Needed: a cross pin for the frame of a tracked robot, 160 a year. The frame is two 4 mm plates with inner faces 56 mm apart, each with a 9 mm reamed hole on the pin's axis and an M6 × 12 flanged screw from outside.

In four of its eight places the pin anchors a shock absorber. The shock's eye, 15 mm bore and 19.6 mm wide, sits in the middle of the span and turns a little. A hard landing puts 4 kN there. In the other four places it holds an acetal guide bar with 15 mm holes, which nearly fills the gap and so loads the pin more gently.

A bent pin would jam the shock, so it has to survive worse knocks than that. Splashed with mud; no grease.

What governs here is bending: the load sits in the middle of a long span, and the 15 mm eye fixes the diameter. Taking 60 mm between plate centres, 4 kN spread over the eye gives 4,000 × (60/4 − 19.6/8) = 50 N m. On a 14.94 mm pin that is 153 MPa. Soft stainless would yield not far above it, so I use toughened 42CrMo4, which leaves several times that in hand.

It is turned and then zinc-plated 5 µm. The plated body still has about 0.05 mm of play in the eye.

Shoulders 56 mm apart space the plates, and 8.96 mm spigots locate in them. The M6 threads are only 14 mm deep, so the middle, where bending peaks, stays solid. The hollow spigots take 2,000 N on 35 mm², 57 MPa in shear.

The part in CadQuery (millimetres):

```python
"""Anchor pin."""

import math
import cadquery as cq


def tan(angle):
    return math.tan(math.radians(angle))


PLATE_V = 28
PLATE_T = 4
EYE_D = 15
SHOCK_SPIGOT = 9
PITCH = {3: 0.5, 4: 0.7, 5: 0.8, 6: 1, 8: 1.25, 10: 1.5, 12: 1.75}

body = EYE_D - 0.06
gap = 2 * PLATE_V
spigot = SHOCK_SPIGOT - 0.04
half = PLATE_V + PLATE_T - 0.5
thread = 6
depth = 14
run_on = 4
drill = thread - PITCH[thread] + 0.05

spigots = cq.Workplane("XY").cylinder(2 * half, spigot / 2).edges("%CIRCLE").chamfer(0.4)
pin = cq.Workplane("XY").cylinder(gap, body / 2).edges("%CIRCLE").chamfer(0.3).union(spigots)

# Threaded hole with its lead-in chamfer and drill point
hole = (
    cq.Workplane("XZ")
    .polyline([
        (0, half),
        (thread / 2 + 0.3, half),
        (thread / 2, half - 0.3),
        (thread / 2, half - depth),
        (drill / 2, half - depth),
        (drill / 2, half - depth - run_on),
        (0, half - depth - run_on - drill / 2 * tan(31)),
    ])
    .close()
    .revolve(360, (0, 0, 0), (0, 1, 0))
)

result = pin.cut(hole).cut(hole.mirror("XY"))
```
